This upright rod works one of two latches that hold a grinding tool down in a cylinder liner. Take the top face of its boss as zero. The boss has a 10 mm reamed bore, 81 mm long. Under it go a wave washer (0.85 mm squeezed), a 0.5 mm shim and a 10 mm circlip. The foot has a 7 mm bore, lies between 107 and 115 mm down, and is held by a 3 mm cross pin at 111 mm, square to the foot's length. A stop screw with a 3.8 mm point stands 20 mm down, on the side to which the foot points at mid-swing, its tip 4.2 mm from the rod's axis, and must limit the swing to 40 degrees.

The fitter turns the rod by finger on the bench. In the liner he can only reach it from straight above, with a long tool, and must see where the foot points. He applies 1 N m; the foot then pulls down with about 115 N, 25 mm off the axis. Above the boss there is a 20 mm round recess, 16 mm deep, in the tool's side: it is open outward on the bench, and the liner's wall closes it. We need 100 a year.

The pull and its offset decide the strength: 115 N × 25 mm bends the 6.96 mm stub at its shoulder to about 87 MPa, which plain C45 steel carries. The rod is turned between collet and centre, then milled and cross-drilled in a jig, and blackened.

The shank is 9.92 mm. That leaves 0.08 mm of play, enough for a bore 81 mm long. A 13 mm head bears on the boss and takes the pull. Above it a 16 mm knob gives the fingers a grip, and its top, 11 mm up, stays inside the recess.

A slot 2 mm wide and 2 mm deep crosses the knob for a long screwdriver. It is cut in line with the foot, so it also shows where the foot stands.

The flat for the stop screw lies 3.3 mm from the axis. The edge of the screw's point meets it 20 degrees either side of centre, which gives the 40 degrees from a single milled face.

The model, in OpenSCAD:

```openscad
// Knob rod.

$fn = 96;

EDGE = 0.5;  // chamfer of turned edges
RUN = 0.04;  // play of a running fit, off the shaft
STOCK = 2;
LATCH_D = 10;
LATCH_RUN = 0.08;  // the rods' play in their long reamed bores
LATCH_BOSS_Z = [34, 119];
LATCH_SEAT_Z = [LATCH_BOSS_Z[0] + STOCK, LATCH_BOSS_Z[1] - STOCK];
LATCH_END = -116;
FOOT_Z = -111;
LATCH_HEAD_D = 13;
LATCH_KNOB_D = 16;
LATCH_KNOB_Z = [7, 11];
KNOB_SLOT_W = 2;  // for a long screwdriver; it lies along the foot, and so shows where that stands
KNOB_SLOT_DEPTH = 2;
WAVE_H = 0.85;
SHIM_T = 0.5;
LATCH_CLIP_Z = LATCH_SEAT_Z[0] - LATCH_SEAT_Z[1] - WAVE_H - SHIM_T;
FOOT_T = 8;
LATCH_SWING = 40;
STUB_D = 7;
CROSS_PIN_D = 3;
STOP_POINT = 3.8;
LATCH_STOP_Z = -20;
LATCH_STOP_R = 4.2;
LATCH_FLAT_L = 8;
LATCH_FLAT = LATCH_STOP_R * cos(LATCH_SWING / 2) - STOP_POINT / 2 * sin(LATCH_SWING / 2);
CIRCLIP_FLOOR_D = 9.6;
CIRCLIP_GROOVE_W = 1.1;
eps = 0.01;

// The round piece, with its outer corners chamfered.
module turned_rod() {
    stub_r = (STUB_D - RUN) / 2;
    stub_end = FOOT_Z + FOOT_T / 2;
    rod_r = (LATCH_D - LATCH_RUN) / 2;
    head_r = LATCH_HEAD_D / 2;
    knob_r = LATCH_KNOB_D / 2;

    rotate_extrude()
        polygon([
            [0, LATCH_END],
            [stub_r - EDGE, LATCH_END],
            [stub_r, LATCH_END + EDGE],
            [stub_r, stub_end],
            [rod_r - EDGE, stub_end],
            [rod_r, stub_end + EDGE],
            [rod_r, 0],
            [head_r - EDGE, 0],
            [head_r, EDGE],
            [head_r, LATCH_KNOB_Z[0]],
            [knob_r - EDGE, LATCH_KNOB_Z[0]],
            [knob_r, LATCH_KNOB_Z[0] + EDGE],
            [knob_r, LATCH_KNOB_Z[1] - EDGE],
            [knob_r - EDGE, LATCH_KNOB_Z[1]],
            [0, LATCH_KNOB_Z[1]]
        ]);
}

// The groove of a circlip that bears at LATCH_CLIP_Z and lies below it.
module clip_groove() {
    translate([0, 0, LATCH_CLIP_Z - CIRCLIP_GROOVE_W])
        linear_extrude(CIRCLIP_GROOVE_W)
            difference() {
                circle(d = LATCH_D + 1);
                circle(d = CIRCLIP_FLOOR_D);
            }
}

module flat() {
    translate([LATCH_FLAT, -LATCH_D / 2, LATCH_STOP_Z - LATCH_FLAT_L / 2])
        cube([LATCH_D, LATCH_D, LATCH_FLAT_L]);
}

module cross_pin() {
    translate([0, 0, FOOT_Z])
        rotate([90, 0, 0])
            cylinder(d = CROSS_PIN_D, h = LATCH_D, center = true);
}

module knob_slot() {
    translate([-LATCH_KNOB_D, -KNOB_SLOT_W / 2, LATCH_KNOB_Z[1] - KNOB_SLOT_DEPTH])
        cube([2 * LATCH_KNOB_D, KNOB_SLOT_W, KNOB_SLOT_DEPTH + eps]);
}

difference() {
    turned_rod();
    clip_groove();
    flat();
    cross_pin();
    knob_slot();
}
```
